- This ring carries the knife edge of a port whose bolt ring turns freely. It is welded to the tube; the bolt ring pulls on its back.
- Datum: the port's sealing face.
- Tube: 63.5 mm outside, 60.3 mm inside, ending 9.5 mm behind the datum, welded from the bore.
- Bolt ring: pocket 82.5 mm across and 12.7 mm deep, then a shoulder with a 67 mm bore. It must turn by hand. Slid back, it hangs 1.75 mm off centre, and must return without wedging.
- Knife edge to ISO 3669 CF63: 77.2 mm across, 0.65 mm deep, 20 degree flank. The copper gasket is 2 mm thick.
- Clamping load: about 85 kN.
- Ultra-high vacuum inside, baked at 450 °C.
- 300 a year.

The rim is 82.25 mm across, which gives 0.25 mm of play in the pocket. With so little play, a tilted ring wedges on any full-diameter length over √(82.5² - 82.25²) = 6.4 mm. Only about 3 mm is kept at full size, ending 4.6 mm behind the face; behind that the rim tapers in by 0.5 mm a side.

A 2.5 mm long cone follows, down to 78.6 mm at the back. It gives 1.95 mm a side of lead-in, more than the 1.75 mm by which the ring hangs.

The flat back bears on the shoulder between 67 and 78.6 mm: 85 kN over 1,327 mm² is 64 MPa, below the yield of 304 even at 450 °C.

A socket 3.2 mm deep takes the tube, flush at the bore for one inner seam. The part is turned from bar, with rim and knife edge in one chucking so that they share an axis.

CAD program (FreeCAD, mm):

```python
"""Large insert."""

from math import radians, tan

import FreeCAD as App
import Part
from FreeCAD import Vector


class LARGE:  # CF63 flange
    tube, bore = 63.5, 60.3
    recess, knife, setback = 82.5, 77.2, 9.5
    pocket, seat, relief = 12.7, 78.6, 0.5  # the insert's back: its depth, its diameter, and the rim's relief a side


TIP_DEPTH, FLOOR_DEPTH = 0.65, 1.2  # of the knife edge, and of the floor inside it
FLANK, INNER_FLANK = 20, 60  # degrees from the face
SOCKET_PLAY = 0.25  # on the tube's diameter
INSERT_PLAY = 0.25  # on the pocket's diameter, so that a welded insert still goes in
EDGE_BREAK = 0.2
LEAD_IN = 2.5  # length of the cone behind an insert's rim, which centres a ring that hangs on the tube
LAND_DEPTH = 4.6  # where a relieved rim's full diameter ends: too short for a tilted ring to wedge on


def knife_edge(cf, outer_r):
    """(r, z) from the bore outward: floor, foot, tip, end of the sealing flank."""
    tip = cf.knife / 2
    foot = tip - (FLOOR_DEPTH - TIP_DEPTH) / tan(radians(INNER_FLANK))
    fall = (outer_r - tip) * tan(radians(FLANK))
    return [(cf.bore / 2, -FLOOR_DEPTH), (foot, -FLOOR_DEPTH), (tip, -TIP_DEPTH), (outer_r, -TIP_DEPTH - fall)]


def socket(cf, back):
    """(r, z) from the back face to the bore, which runs flush with the tube's."""
    r = (cf.tube + SOCKET_PLAY) / 2
    return [(r, -back), (r, -cf.setback), (cf.bore / 2, -cf.setback)]


def insert_rim(cf):
    """(r, z) from the back face to the full diameter: lead-in, then relief."""
    r = (cf.recess - INSERT_PLAY) / 2
    lead_in = [(cf.seat / 2, -cf.pocket), (r - cf.relief, LEAD_IN - cf.pocket)]
    return [*lead_in, (r, -LAND_DEPTH)] if cf.relief else lead_in


def chamfered(before, corner, after):
    """The two (r, z) that replace a corner, each EDGE_BREAK along its side."""
    points = []
    for r, z in (before, after):
        dr, dz = r - corner[0], z - corner[1]
        share = EDGE_BREAK / Vector(dr, 0, dz).Length
        points.append((corner[0] + share * dr, corner[1] + share * dz))
    return points


cf = LARGE

rim = insert_rim(cf)
seal, seat = knife_edge(cf, rim[-1][0]), socket(cf, cf.pocket)
section = [
    *rim,
    *chamfered(rim[-1], seal[-1], seal[-2]),
    *seal[-2::-1],
    *seat[:0:-1],
    *chamfered(seat[1], seat[0], rim[0]),
]
outline = Part.makePolygon([Vector(r, 0, z) for r, z in section + section[:1]])
ring = Part.Face(outline).revolve(Vector(0, 0, 0), Vector(0, 0, 1), 360)

result = ring
Part.show(result)
```
